Two parallel shafts in a balance arm, 350 mm apart, must be held at that distance on each side of the arm while both turn. Each link takes up to 21 kN of thrust along its length. Measured outward from the arm's middle plane, its bearings begin at 73 mm: one 80 mm in outside diameter and 30.2 wide on the upper shaft, one 80 by 28 on the lower, both to be held both ways. The link has the space from 55 to 112 mm, where a roller on the lower shaft begins. It also houses an 18.3 mm friction plug with its spring, set by an M20 x 1.5 screw from the inboard side, which presses 420 N on the roller's flat side 62 mm from the lower axis, towards the upper one. Eighty a year.

The bearings set the thickness. A 4 mm lip, the 30.2 mm bearing, a 2.65 mm circlip groove and a 3 mm land beyond it add up to 40 mm. In S355 plate that thick, flame cutting is the plain way to the outline, and 80 a year doesn't justify a forging die.

Both 80 mm seats are bored and grooved from the same side in one set-up, which holds the 350 mm distance and keeps the axes parallel. A lip takes the thrust one way and a circlip the other. The eyes are 104 mm across, leaving about 10 mm of steel behind the grooves.

A 56 mm web joins them, blended with 40 mm radii. The plug's hole passes through it: M20 x 1.5 for 16 mm, then an 18.5 mm bore in which the plug slides. Even beside that hole the thrust gives only 21,000 / (36 × 40) = 15 MPa.

CAD program (CadQuery, mm):

```python
"""Short link. Each bearing lies between a lip and a circlip. z = 0 is its inboard face, 69 from the arm's middle plane; X runs from the upper shaft to the lower"""

import cadquery as cq

MAIN = (40, 80, 28)  # sealed spherical roller bearing 22208-2RS, which follows its pin's bending: bore, outside, width
ANGULAR = (40, 80, 30.2)  # sealed double-row ball bearing 3208-2RS, where one bearing keeps a piece square
BORE_CLIP = (83.5, 2.65, 2.5)  # DIN 472 for an 80 bore: the groove's diameter and width, the ring's thickness
SEAT_TIGHT = 0.02
SHORT = 350
LIP_BORE = 72
LIP = 4
LINK_T = 40
LINK_EYE = 52
LINK_WEB = 56
DRAG_R = 62
DRAG_HOLE = 18.5
DRAG_SCREW = (20, 1.5, 20)
DRAG_THREAD = 16


def clip_groove(z, at=(0, 0)):
    """A circlip's groove in a bearing's seat, from z upward."""
    return cq.Workplane("XY", origin=(*at, z)).circle(BORE_CLIP[0] / 2).extrude(BORE_CLIP[1])


LINK_CLIPS = [(0, LIP + ANGULAR[2]), (SHORT, LIP + MAIN[2])]  # each eye, and where its groove begins


def short_link_blank():
    web = cq.Workplane("XY").box(SHORT, LINK_WEB, LINK_T, centered=(False, True, False))
    link = (
        cq.Workplane("XY")
        .pushPoints([(0, 0), (SHORT, 0)])
        .circle(LINK_EYE)
        .extrude(LINK_T)
        .union(web)
        .edges("|Z")
        .filter(lambda e: abs(abs(e.Center().y) - LINK_WEB / 2) < 0.01)
        .fillet(40)
    )
    # A bearing's seat with its lead-in, and the bore behind its shoulder.
    link = (
        link.faces(">Z")
        .workplane(origin=(0, 0, 0))
        .pushPoints([(0, 0), (SHORT, 0)])
        .cboreHole(LIP_BORE, MAIN[1] - SEAT_TIGHT, LINK_T - LIP)
        .faces(">Z")
        .edges(cq.selectors.RadiusNthSelector(0))
        .chamfer(0.5)
    )
    return (
        link.faces("<Z")
        .workplane(origin=(SHORT - DRAG_R, 0, 0))
        .cboreHole(DRAG_HOLE, DRAG_SCREW[0], DRAG_THREAD)
    )


link = short_link_blank()
for x, z in LINK_CLIPS:
    link = link.cut(clip_groove(z, (x, 0)))

result = link
```
